This is a servo's frame, between two covers of 40.5 x 20.2 mm. Datum: base centre, x lengthways, z up, in mm.

- Covers meet it at z 4.5 and 26.3; it locates the upper one by its inside, 38.1 x 17.8. Four 2 mm screws pass at (±17.8, ±7.6).
- x -10.1: bearing, bore 6, z 27.4 to 30.4, held by its inner ring, 310 N sideways. Below z 22.6, a potentiometer 11 x 9 x 5 with 5.5 spigot; its 3 mm shaft passes the bearing. Flange screws: y ±6.6, z 18.6.
- x 1: bush 5 x 2.2, top z 24.8, 150 N. A 15.6 wheel above it enters sideways.
- x 10.3: motor 17 x 20 below z 22.6, spigot 6, M2 screws at y ±6. Its 4.1 pinion reaches z 26.2 and meets that wheel. Above, bush 4 x 1.3, top z 30, inside a turning cup of bore 8.2.
- Board top z 2.6. Lead neck 5.4 x 3 at z 3.7, negative end.
- Frame cut-out 41 x 20.7.
- 50,000 yearly.

Everything hangs on one deck, 1.5 mm thick with its underside at z 22.6, so a single moulding fixes the lower ends of all three axes. Glass-filled nylon is stiff enough for walls of 1.2 mm.

The bearing sits on a hollow post, 6.02 mm across for a light press. At its shoulder it bends by 310 N x 1.5 mm / 19 mm³ = 24 MPa. Braces up to z 27 tie its foot to three walls.

A hood over the motor pinion carries the small bush. It is 7.6 mm across, which leaves 0.3 mm to the cup, and is open toward the wheel. The core forms that window through the deck, so no slide is needed.

Lips 1 mm high locate the top cover, with a gap from x -7.4 to 13 where the wheel slides in. Two ribs end as ledges on the board. With half a degree of draft the foot is 40.7 x 20.4 mm, which still passes the frame.

The part in FreeCAD (millimetres):

```python
"""Middle case."""

import math

import FreeCAD as App
import Part
from FreeCAD import Vector

SIDES = (1, -1)
OUTPUT_X = -10.1
MIDDLE_X = OUTPUT_X + 11.1  # the middle pin's bush, with the first gear above it
MOTOR_X = MIDDLE_X + 9.3  # the motor, with the second gear above it
LENGTH = 40.5
WIDTH = 20.2
CORNER_R = 0.4
CASE_FLARE = 0.2  # by its draft the middle case is this much larger at its foot, and smaller at its top
LOWER_SEAM, UPPER_SEAM = 4.5, 26.3
DRAFT, STEP_DRAFT = 0.5, 1  # degrees, on deep walls and on low steps
WALL, ROOM_CORNER_R, INSIDE_R, LIP_HEIGHT, LIP_PLAY = 1.2, 0.6, 0.4, 1, 0.05
SCREW_X, SCREW_Y = 17.8, 7.6
SCREW_HOLE = 2.2
SCREW_PILOT = 1.7
SCREW_BOSS_R = 1.9
CORNERS = [(i * SCREW_X, j * SCREW_Y) for i in SIDES for j in SIDES]
LEAD_IN = 0.3
DECK_UNDER, DECK_TOP, POCKET_FLOOR = 22.6, 24.1, 0.8
HOOD_R, HOOD_BORE, HOOD_CEILING = 3.8, 4.8, 27.8
POST_FOOT_D, POST_BORE = 7.2, 3.4
BRACE_PITCH, BRACE_WIDTH, BRACE_TOP = 3.6, 1.2, 27
POCKET_WALL_BOTTOM, POCKET_WALL_END, POCKET_PLAY = 10, 5.3, 0.15
MOTOR_SCREW_SEAT, MOTOR_SCREW_RECESS_D = DECK_UNDER + 1, 4.4
LEDGE_X, LEDGE_Y, LEDGE_WIDTH = -13.4, 7.5, 1.4
LIP_WIDTH = 1
SIDE_LIPS = ((-15.4, -7.4), (13, 15.4))  # from and to along x: the first gear slides in between them
END_LIPS = ((-1, -5.2, 5.2), (1, 2.8, 5.2), (1, -5.2, -2.8))  # which end, from and to along y


class Bush:
    """A knurled brass bush, and the boss that it is pressed into."""

    def __init__(self, d, length, boss_d):
        self.d = d
        self.length = length
        self.boss_d = boss_d


FIRST_TIP_D, FIRST_FACE = 15.6, 0.8
SECOND_FACE = 1.3
OUTPUT_FACE = 3.8
GEAR_GAP = 0.4
PROUD = 0.2  # of a pinion beyond its wheel: only the pinions' ends bear
CUP_ROOF = 1.5
LONG_BUSH, SHORT_BUSH = Bush(5, 2.2, 7.6), Bush(4, 1.3, 6.2)  # for the middle pin; for the second gear
BUSH_PRESS = 0.04
BUSH_PROUD = 0.1
FIRST_PINION_Z = DECK_UNDER + LONG_BUSH.length
FIRST_WHEEL_Z = FIRST_PINION_Z + PROUD
SECOND_WHEEL_Z = FIRST_WHEEL_Z + FIRST_FACE + GEAR_GAP
OUTPUT_Z = SECOND_WHEEL_Z + SECOND_FACE + GEAR_GAP  # underside of the output gear, which turns on the lower bearing
THIRD_WHEEL_Z = OUTPUT_Z + OUTPUT_FACE + GEAR_GAP
CUP_HEIGHT = THIRD_WHEEL_Z - GEAR_GAP - SECOND_WHEEL_Z
SECOND_PINION_Z = SECOND_WHEEL_Z + CUP_HEIGHT - CUP_ROOF - PROUD

BEARING_BORE = 6
LOWER_BEARING_WIDTH = 3
BEARING_PRESS = 0.02
RECESS_DEPTH = 2.5
LOWER_BEARING_Z = OUTPUT_Z + RECESS_DEPTH - LOWER_BEARING_WIDTH
POST_TOP = OUTPUT_Z + RECESS_DEPTH - 0.1
MOTOR_D = 17
MOTOR_LENGTH = 20
MOTOR_BOSS_D = 6
MOTOR_BOSS_HEIGHT = 1
MOTOR_SCREW_Y = 6
POT_SIZE = (11, 9, 4)
POT_PLATE = 1
POT_BUSH_D = 5.5
POT_BUSH_HEIGHT = 0.7
POT_SCREW_Y = 6.6
POT_BACK = DECK_UNDER - POT_SIZE[2] - POT_PLATE
BOARD_TOP = DECK_UNDER - MOTOR_LENGTH
LEAD_Z = 3.7
RELIEF_NECK = (5.4, 3)
RELIEF_SQUEEZE = 0.4


def edges_at(shape, z):
    return [e for e in shape.Edges if abs(e.CenterOfMass.z - z) < 0.01]


def rectangle(z, inset, x_min, x_max, y_min, y_max):
    """A rectangle at height z, with its sides moved in by inset."""
    x_min, x_max, y_min, y_max = x_min + inset, x_max - inset, y_min + inset, y_max - inset
    return Part.makePolygon([
        Vector(x_min, y_min, z), Vector(x_max, y_min, z),
        Vector(x_max, y_max, z), Vector(x_min, y_max, z), Vector(x_min, y_min, z)])


def rounded_rectangle(z, inset, length, width, radius):
    """A centred rectangle with round corners at height z, with its sides moved in by inset."""
    x, y, r = length / 2 - radius, width / 2 - radius, radius - inset
    arcs = []
    for i, (cx, cy) in enumerate(((x, y), (-x, y), (-x, -y), (x, -y))):
        angles = [(i + part) * math.pi / 2 for part in (0, 0.5, 1)]
        arcs.append([Vector(cx + r * math.cos(a), cy + r * math.sin(a), z) for a in angles])
    edges = []
    for arc, following in zip(arcs, arcs[1:] + arcs[:1]):
        edges.append(Part.Arc(*arc).toShape())
        edges.append(Part.LineSegment(arc[2], following[0]).toShape())
    return Part.Wire(edges)


def pot_boss(z, inset):
    """The outline of a potentiometer screw's boss, run out into the wall."""
    r, y_end = SCREW_BOSS_R - inset, (WIDTH - WALL) / 2 - inset
    left, right = Vector(OUTPUT_X - r, POT_SCREW_Y, z), Vector(OUTPUT_X + r, POT_SCREW_Y, z)
    arc = Part.Arc(left, Vector(OUTPUT_X, POT_SCREW_Y - r, z), right).toShape()
    sides = Part.makePolygon([right, Vector(OUTPUT_X + r, y_end, z), Vector(OUTPUT_X - r, y_end, z), left])
    return Part.Wire([arc] + sides.Edges)


def drafted(profile, sizes, start, end, angle):
    """A profile drawn out from height start to height end, narrowing by the draft angle."""
    inset = abs(end - start) * math.tan(math.radians(angle))
    return Part.makeLoft([profile(start, 0, *sizes), profile(end, inset, *sizes)], True, True)


def drafted_round(x, radius, start, end, angle):
    """A round piece from height start to height end, narrowing by the draft angle."""
    height = abs(end - start)
    end_radius = radius - height * math.tan(math.radians(angle))
    return Part.makeCone(radius, end_radius, height, Vector(x, 0, start), Vector(0, 0, end - start))


def both_sides(shape):
    return [shape, shape.mirror(Vector(0, 0, 0), Vector(0, 1, 0))]


def corner_blocks(radius, reach, bottom, top):
    """A boss round each case screw, run out to the walls by reach."""
    x, y = SCREW_X - radius, SCREW_Y - radius
    block = Part.makeBox(radius + reach, radius + reach, top - bottom, Vector(x, y, bottom))
    inner = [e for e in block.Edges if abs(e.CenterOfMass.x - x) < 0.01 and abs(e.CenterOfMass.y - y) < 0.01]
    blocks = both_sides(block.makeFillet(radius, inner))
    return blocks + [b.mirror(Vector(0, 0, 0), Vector(1, 0, 0)) for b in blocks]


def bush_pocket(size, x, mouth):
    """The room for a bush, with its mouth at height mouth."""
    r, depth = (size.d - BUSH_PRESS) / 2, size.length - BUSH_PROUD
    pocket = Part.makeCylinder(r, depth, Vector(x, 0, mouth - depth))
    return pocket.fuse(Part.makeCone(r, r + 0.15, LEAD_IN, Vector(x, 0, mouth - LEAD_IN)))


def hood_window():
    """The opening of the hood toward the first gear, as it passes through the deck."""
    window = drafted_round(MOTOR_X, HOOD_R + 0.15, DECK_UNDER, HOOD_CEILING, STEP_DRAFT)
    x_end = MIDDLE_X + FIRST_TIP_D / 2 + LEAD_IN
    return window.common(drafted(
        rectangle, (x_end - LENGTH, x_end, -WIDTH / 2, WIDTH / 2), DECK_UNDER, HOOD_CEILING, STEP_DRAFT))


def lead_notch():
    """The hole for the strain relief's neck, which the lower seam divides."""
    neck_width, neck_height = RELIEF_NECK[0], RELIEF_NECK[1] - RELIEF_SQUEEZE
    x = -LENGTH / 2 - 1
    notch = Part.makeBox(2 * WALL, neck_width, neck_height, Vector(x, -neck_width / 2, LEAD_Z - neck_height / 2))
    return notch.makeFillet(INSIDE_R, [e for e in notch.Edges if abs(e.CenterOfMass.x - x - WALL) < 0.01])


length, width = LENGTH + CASE_FLARE, WIDTH + CASE_FLARE
lip_x, lip_y = LENGTH / 2 - WALL - LIP_PLAY, WIDTH / 2 - WALL - LIP_PLAY
hood_top = HOOD_CEILING + WALL
middle_mouth, hood_mouth = FIRST_PINION_Z - BUSH_PROUD, SECOND_PINION_Z - BUSH_PROUD
pocket_r = MOTOR_D / 2 + POCKET_PLAY

case = drafted(rounded_rectangle, (length, width, CORNER_R + CASE_FLARE), LOWER_SEAM, UPPER_SEAM, DRAFT)

# Room under the deck and tray above it
room = drafted(
    rounded_rectangle, (length - 2 * WALL, width - 2 * WALL, ROOM_CORNER_R), LOWER_SEAM, DECK_UNDER, DRAFT)
case = case.cut(room.makeFillet(INSIDE_R, edges_at(room, DECK_UNDER)))
tray = drafted(
    rounded_rectangle, (2 * lip_x - CASE_FLARE, 2 * lip_y - CASE_FLARE, ROOM_CORNER_R),
    UPPER_SEAM, DECK_TOP, STEP_DRAFT)
case = case.cut(tray.makeFillet(INSIDE_R, edges_at(tray, DECK_TOP)))
case = case.fuse(corner_blocks(SCREW_BOSS_R + 0.6, SCREW_BOSS_R, DECK_TOP, UPPER_SEAM)).removeSplitter()
case = case.cut([
    Part.makeCylinder(SCREW_HOLE / 2, UPPER_SEAM - DECK_UNDER + INSIDE_R, Vector(x, y, DECK_UNDER - INSIDE_R))
    for x, y in CORNERS])

# Lips that locate the top cover
lip_top = UPPER_SEAM + LIP_HEIGHT
lips = []
for start, end in SIDE_LIPS:
    for side in SIDES:
        y = side * (lip_y - LIP_WIDTH / 2) - LIP_WIDTH / 2
        lips.append(Part.makeBox(end - start, LIP_WIDTH, lip_top - DECK_TOP, Vector(start, y, DECK_TOP)))
for side, start, end in END_LIPS:
    x = side * (lip_x - LIP_WIDTH / 2) - LIP_WIDTH / 2
    lips.append(Part.makeBox(LIP_WIDTH, end - start, lip_top - DECK_TOP, Vector(x, start, DECK_TOP)))
case = case.fuse([lip.makeChamfer(0.2, edges_at(lip, lip_top)) for lip in lips]).removeSplitter()

# Braces from the bearing's post to three walls
braces = []
for side in SIDES:
    x, y = OUTPUT_X + side * BRACE_PITCH / 2, side * BRACE_PITCH / 2
    y_end = lip_y - LIP_WIDTH / 2
    braces.append(drafted(
        rectangle, (x - BRACE_WIDTH / 2, x + BRACE_WIDTH / 2, -y_end, y_end), DECK_TOP, BRACE_TOP, DRAFT))
    braces.append(drafted(
        rectangle, (-lip_x + LIP_WIDTH / 2, OUTPUT_X, y - BRACE_WIDTH / 2, y + BRACE_WIDTH / 2),
        DECK_TOP, BRACE_TOP, DRAFT))
case = case.fuse(braces).removeSplitter()

# Hollow post that carries the lower bearing, its foot flatted to pass the first gear
flat_x = MIDDLE_X - (FIRST_TIP_D + 0.3) / 2
post = drafted_round(OUTPUT_X, POST_FOOT_D / 2, DECK_TOP, LOWER_BEARING_Z, DRAFT)
post = post.common(drafted(
    rectangle, (flat_x - WIDTH, flat_x, -WIDTH / 2, WIDTH / 2), DECK_TOP, LOWER_BEARING_Z, DRAFT))
case = case.fuse(post).removeSplitter()
seat = Part.makeCylinder(
    (BEARING_BORE + BEARING_PRESS) / 2, POST_TOP - LOWER_BEARING_Z, Vector(OUTPUT_X, 0, LOWER_BEARING_Z))
case = case.fuse(seat.makeChamfer(LEAD_IN, edges_at(seat, POST_TOP))).removeSplitter()
foot = Vector(OUTPUT_X, 0, DECK_UNDER)
case = case.cut(Part.makeCone(POST_BORE / 2 + 0.1, POST_BORE / 2, POST_TOP - DECK_UNDER, foot))
case = case.cut(Part.makeCylinder(POT_BUSH_D / 2 + LIP_PLAY, POT_BUSH_HEIGHT + 0.1, foot))

# The middle pin's bush goes right through the deck, and stands on a floor beside the motor
case = case.fuse(Part.makeCylinder(
    LONG_BUSH.boss_d / 2, middle_mouth - DECK_TOP, Vector(MIDDLE_X, 0, DECK_TOP))).removeSplitter()
case = case.cut(bush_pocket(LONG_BUSH, MIDDLE_X, middle_mouth))
floor = Part.makeCylinder(LONG_BUSH.boss_d / 2, POCKET_FLOOR, Vector(MIDDLE_X, 0, DECK_UNDER - POCKET_FLOOR))
floor = floor.cut(Part.makeCylinder(
    pocket_r + WALL / 2, 3 * POCKET_FLOOR, Vector(MOTOR_X, 0, DECK_UNDER - 2 * POCKET_FLOOR)))
case = case.fuse(floor).removeSplitter()

# Hood over the motor pinion, with the second gear's lower bush in it
for z, top, radius in ((DECK_TOP, hood_top, HOOD_R), (hood_top, hood_mouth, SHORT_BUSH.boss_d / 2)):
    case = case.fuse(drafted_round(MOTOR_X, radius, z, top, STEP_DRAFT)).removeSplitter()
case = case.cut(bush_pocket(SHORT_BUSH, MOTOR_X, hood_mouth))
foot = Vector(MOTOR_X, 0, DECK_UNDER)
case = case.cut(Part.makeCone(HOOD_BORE / 2, HOOD_BORE / 2 - 0.1, HOOD_CEILING - DECK_UNDER, foot))
case = case.cut(Part.makeCylinder((MOTOR_BOSS_D + LIP_PLAY) / 2, MOTOR_BOSS_HEIGHT + 0.05, foot))
case = case.cut(Part.makeCone(MOTOR_BOSS_D / 2 + LEAD_IN, MOTOR_BOSS_D / 2, LEAD_IN, foot))
case = case.cut([
    Part.makeCylinder(SCREW_HOLE / 2, DECK_TOP - DECK_UNDER, Vector(MOTOR_X, side * MOTOR_SCREW_Y, DECK_UNDER))
    for side in SIDES])
case = case.cut([
    Part.makeCylinder(
        MOTOR_SCREW_RECESS_D / 2, DECK_TOP - MOTOR_SCREW_SEAT,
        Vector(MOTOR_X, side * MOTOR_SCREW_Y, MOTOR_SCREW_SEAT))
    for side in SIDES])
case = case.cut(hood_window())

# Curved wall of the motor's pocket
wall_x, wall_y = MOTOR_X - POCKET_WALL_END, (WIDTH - WALL) / 2
pocket_wall = drafted_round(MOTOR_X, pocket_r + WALL, DECK_UNDER, POCKET_WALL_BOTTOM, DRAFT)
pocket_wall = pocket_wall.fuse(drafted(
    rectangle, (wall_x - WALL, MOTOR_X, -wall_y, wall_y), DECK_UNDER, POCKET_WALL_BOTTOM, DRAFT))
pocket_wall = pocket_wall.cut(drafted_round(MOTOR_X, pocket_r, DECK_UNDER, POCKET_WALL_BOTTOM, -DRAFT))
pocket_wall = pocket_wall.common(drafted(
    rectangle, (wall_x - LENGTH, wall_x, -WIDTH, WIDTH), DECK_UNDER, POCKET_WALL_BOTTOM, DRAFT))
case = case.fuse(pocket_wall).removeSplitter()

# Bosses of the potentiometer's screws
case = case.fuse(both_sides(
    drafted(pot_boss, (), DECK_UNDER, DECK_UNDER - POT_SIZE[2], DRAFT))).removeSplitter()
for side in SIDES:
    foot = Vector(OUTPUT_X, side * POT_SCREW_Y, POT_BACK + POT_PLATE)
    case = case.cut(Part.makeCylinder(SCREW_PILOT / 2, DECK_TOP - POT_BACK - POT_PLATE, foot))
    case = case.cut(Part.makeCone(SCREW_PILOT / 2 + 0.2, SCREW_PILOT / 2, LEAD_IN, foot))

# Two ribs that end as ledges on the board
case = case.fuse(both_sides(drafted(
    rectangle, (LEDGE_X - LEDGE_WIDTH / 2, LEDGE_X + LEDGE_WIDTH / 2, LEDGE_Y, (WIDTH - WALL) / 2),
    DECK_UNDER, BOARD_TOP, DRAFT))).removeSplitter()
case = case.cut(both_sides(Part.makeBox(
    2 * LEDGE_WIDTH, WALL, LOWER_SEAM, Vector(LEDGE_X - LEDGE_WIDTH, lip_y - 0.1, 0))))

case = case.cut(lead_notch()).removeSplitter()

result = case
Part.show(result)
```
